This part closes the rod end of a small air cylinder, holds the rod's bush and seal, and carries the cylinder in a bracket 3 to 6 mm thick under an M22 x 1.5 nut 7 mm thick. Measured back from the bracket's face, a G 1/8 fitting with a 5 mm stud and a 13 mm hexagon enters sideways at 8 mm, a ductile steel tube (20 mm bore, 1 mm wall, sealed by a 17 x 1.5 mm O-ring) ends at 15.7 mm, and the piston's stop ring, 13.5 to 18 mm across, lands at 23 mm; the 7.96 mm rod runs in a bush 12.03 mm outside and 12 mm long, behind a seal 13.6 mm over its free lips and 3.1 mm tall with a 1.3 mm wiper. Proof pressure of 15 bar pulls the cap from the tube with 471 N, in coolant mist; 20,000 are needed yearly, without a foundry, inside a 40 mm width.

With no foundry, the cap is sawn from an extruded 6061-T6 profile, turned from both ends, drilled, tapped and anodised. The profile's flat back stands 12.5 mm from the axis, so the fitting gets a face to seal on and 6.25 mm of wall for its 5 mm stud.

The 12.5 mm passage lets air flow round the rod. The bush presses into a 12.01 mm seat from behind, up to a shoulder. The seal gets a groove 13 mm across and 3.5 mm wide, and a 10.5 mm mouth lets the wiper through while its shoulder holds the seal.

The tube slides over a 19.96 mm spigot to a shoulder and is rolled into a groove 0.9 mm deep. Further in, a 17.6 mm groove leaves the O-ring 1.2 mm of height, a 20% squeeze.

CAD program (CadQuery, mm):

```python
"""Front cap."""

from math import radians, tan
import cadquery as cq

BORE = 20
FIT = 0.04  # play of a close fit, off the shaft
BREAK = 0.3  # small chamfers
CAP_D, CAP_BACK, CAP_CORNER, COLLAR_L = 27, 12.5, 2, 15
BOSS_D = 22
BOSS_CHAMFER = 1.2
NOSE_L = 17.5
STEP_D, STEP_L = 22.4, 0.7  # shoulder for the barrel's end
SPIGOT_D, SPIGOT_L, LEAD_L, LEAD_H = BORE - FIT, 8, 0.8, 0.35
CAP_GROOVE_D = 17.6
CAP_GROOVE_AT = 4.5
CAP_GROOVE_W = 2
PORT_D = 9.728
PORT_CORE = 8.8
PORT_Z = -8
PORT_THREAD_L, PORT_DEPTH, PORT_SINK = 10, 11.5, 10  # tapped right through into the pocket
POCKET_D = 12.5
SPIGOT_Z = -COLLAR_L - SPIGOT_L
DRILL_POINT = tan(radians(90 - 118 / 2))  # height of a drill's cone over its radius
BUSH_D = 12
BUSH_L = 12
BUSH_Z = -1
BUSH_SEAT = BUSH_D + 0.01  # H7 once anodised
THROAT_D, MOUTH_D = 8.6, 10.5
GLAND_D, GLAND_Z, GLAND_W = 13, 12.5, 3.5
CRIMP_D, CRIMP_FOOT, CRIMP_TOP = 18.2, 1.9, 2.8  # the groove's floor and its sloping wall
PORT_FACE = cq.Plane(origin=(0, CAP_BACK, PORT_Z), xDir=(1, 0, 0), normal=(0, 0, 1))  # y runs out of the port


def turned(plane, *points):
    """The solid revolved about the plane's y axis, from (diameter, y) corners."""
    return (
        cq.Workplane(plane)
        .polyline([(d / 2, y) for d, y in points])
        .close()
        .revolve(360, (0, 0), (0, 1))
    )


def collar():
    """The extruded section: half round, with a square back for the port."""
    return (
        cq.Workplane("XY")
        .moveTo(-CAP_D / 2, 0)
        .threePointArc((0, -CAP_D / 2), (CAP_D / 2, 0))
        .lineTo(CAP_D / 2, CAP_BACK)
        .lineTo(-CAP_D / 2, CAP_BACK)
        .close()
        .extrude(-COLLAR_L)
        .edges("|Z and >Y")
        .fillet(CAP_CORNER)
    )


def cap(boss_l):
    """The cap before it is bored: collar, threaded boss, spigot and port."""
    groove_end = CAP_GROOVE_AT + CAP_GROOVE_W
    spigot = [(0, 0), (STEP_D, 0), (STEP_D, STEP_L), (CRIMP_D, STEP_L), (CRIMP_D, CRIMP_FOOT), (SPIGOT_D, CRIMP_TOP),
              (SPIGOT_D, CAP_GROOVE_AT), (CAP_GROOVE_D, CAP_GROOVE_AT), (CAP_GROOVE_D, groove_end), (SPIGOT_D, groove_end),
              (SPIGOT_D, SPIGOT_L - LEAD_L), (SPIGOT_D - 2 * LEAD_H, SPIGOT_L), (0, SPIGOT_L)]
    boss = cq.Workplane("XY").circle(BOSS_D / 2).extrude(boss_l).faces(">Z").edges().chamfer(BOSS_CHAMFER)
    port = turned(PORT_FACE, (0, 0), (PORT_SINK, 0), (PORT_D, (PORT_D - PORT_SINK) / 2), (PORT_D, -PORT_THREAD_L),
                  (PORT_CORE, -PORT_THREAD_L), (PORT_CORE, -PORT_DEPTH), (0, -PORT_DEPTH - PORT_CORE / 2 * DRILL_POINT))
    return (
        collar()
        .union(boss)
        .union(turned("XZ", *[(d, -COLLAR_L - s) for d, s in spigot]))
        .cut(port)
    )


seat_end, gland_end = BUSH_Z + BUSH_L, GLAND_Z + GLAND_W
bore = turned("XZ", (0, SPIGOT_Z), (POCKET_D, SPIGOT_Z), (POCKET_D, BUSH_Z - LEAD_L), (BUSH_SEAT, BUSH_Z),
              (BUSH_SEAT, seat_end), (THROAT_D, seat_end), (THROAT_D, GLAND_Z), (GLAND_D, GLAND_Z),
              (GLAND_D, gland_end), (MOUTH_D, gland_end), (MOUTH_D, NOSE_L - BREAK),
              (MOUTH_D + 2 * BREAK, NOSE_L), (0, NOSE_L))

result = cap(NOSE_L).cut(bore)
```
